Please design the flange that joins a press ram to the load cell below it. Take the ram's end face as zero, with heights upward.

The ram is 60 across and has four M8 threads 17 deep, on a 38 circle, on the diagonals. The load cell is 105 across and its top rim lies at −15. Inside the rim is a centring bore 72 across and 3 deep; the cell's middle flexes and must not be touched. Eight M6 screws, evenly spaced on an 88 circle with one on a diagonal, come up through the cell and reach 13 mm past its rim.

With the ram fully up against its stop, the underside of the press frame is at +7. The ram pushes with up to 12.6 kN, and pulls as hard if a tool sticks. The flange is in the open, near hands. Output is 50 a year.

Force must leave the cell by its rim alone, or the reading is wrong. A ring 2.5 mm high centres the cell in its 72 mm bore and stops 0.5 mm above the flexing middle. Inside the ring the flange is relieved by another 1 mm.

The part is a disc of C45, 100 × 18 mm, turned, drilled and chromed, as it is handled and stands in the open. The ram enters a recess 60 mm across and 3 mm deep, which centres it. The rim then rises to +3, 4 mm short of the frame. That gap can crush a finger, which needs 25 mm, and the flange can't cure it: its top would have to lie at 7 − 25 = −18, below the cell's rim. So I ask the designer of the press's guards and controls to stop the ram before a hand can reach the gap, and, while a hand is inside, to let it rise no nearer than 21 mm to its stop, which leaves 4 + 21 = 25 mm.

Between rim and ram the disc is at least 14 mm thick: 12,600 / (π × 60 × 14) = 5 MPa in shear. In a pull the M8 screws see 12,600 / 4 / 36.6 = 86 MPa, the M6 screws 12,600 / 8 / 20.1 = 78 MPa. The M8 heads are sunk from below, so they stay clear of the cell.

The part in CadQuery (millimetres):

```python
"""Cell flange. Its origin lies level with the cell's rim, 15 below the ram's end face; z is up."""

import cadquery as cq

DOWN = (0, 0, -1)
RIGHT = (1, 0, 0)
CLEAR = {3: 3.4, 4: 4.5, 5: 5.5, 6: 6.6, 8: 9, 10: 11, 12: 13.5}
COUNTERBORE = {5: 10, 6: 11, 8: 14, 10: 20}
SUNK = {m: m + 1 for m in COUNTERBORE}  # a counterbore's depth
LEAD_IN = 1
EDGE = 0.5
PILOT_PLAY = 0.02
RAM_D = 60
ADAPTER_D, ADAPTER_H, ADAPTER_RECESS, ADAPTER_RELIEF_DEEP, ADAPTER_CIRCLE = 100, 18, 3, 1, 38
ADAPTER_PILOT_H, ADAPTER_PILOT_BORE = 2.5, 64  # a ring that centres the cell by its rim
CELL_RIM = 72
CELL_CIRCLE = 88

UNDERSIDE = cq.Plane(origin=(0, 0, 0), xDir=RIGHT, normal=DOWN)

rim = cq.Workplane("XY").circle(ADAPTER_D / 2).extrude(ADAPTER_H).faces(">Z").edges().chamfer(LEAD_IN)
pilot = (
    cq.Workplane(UNDERSIDE)
    .circle((CELL_RIM - PILOT_PLAY) / 2)
    .extrude(ADAPTER_PILOT_H)
    .faces("<Z")
    .edges()
    .chamfer(EDGE)
)
seat = cq.Workplane("XY", origin=(0, 0, ADAPTER_H - ADAPTER_RECESS)).circle(RAM_D / 2).extrude(ADAPTER_RECESS)
# only the cell's rim bears
relief = (
    cq.Workplane("XY", origin=(0, 0, -ADAPTER_PILOT_H))
    .circle(ADAPTER_PILOT_BORE / 2)
    .extrude(ADAPTER_PILOT_H + ADAPTER_RELIEF_DEEP)
)

result = (
    rim.union(pilot)
    .cut(seat)
    .cut(relief)
    .copyWorkplane(cq.Workplane(UNDERSIDE))
    .polarArray(ADAPTER_CIRCLE / 2, 45, 360, 4)
    .cboreHole(CLEAR[8], COUNTERBORE[8], SUNK[8])
    .copyWorkplane(cq.Workplane(UNDERSIDE))
    .polarArray(CELL_CIRCLE / 2, 45, 360, 8)
    .hole(6)
)
```
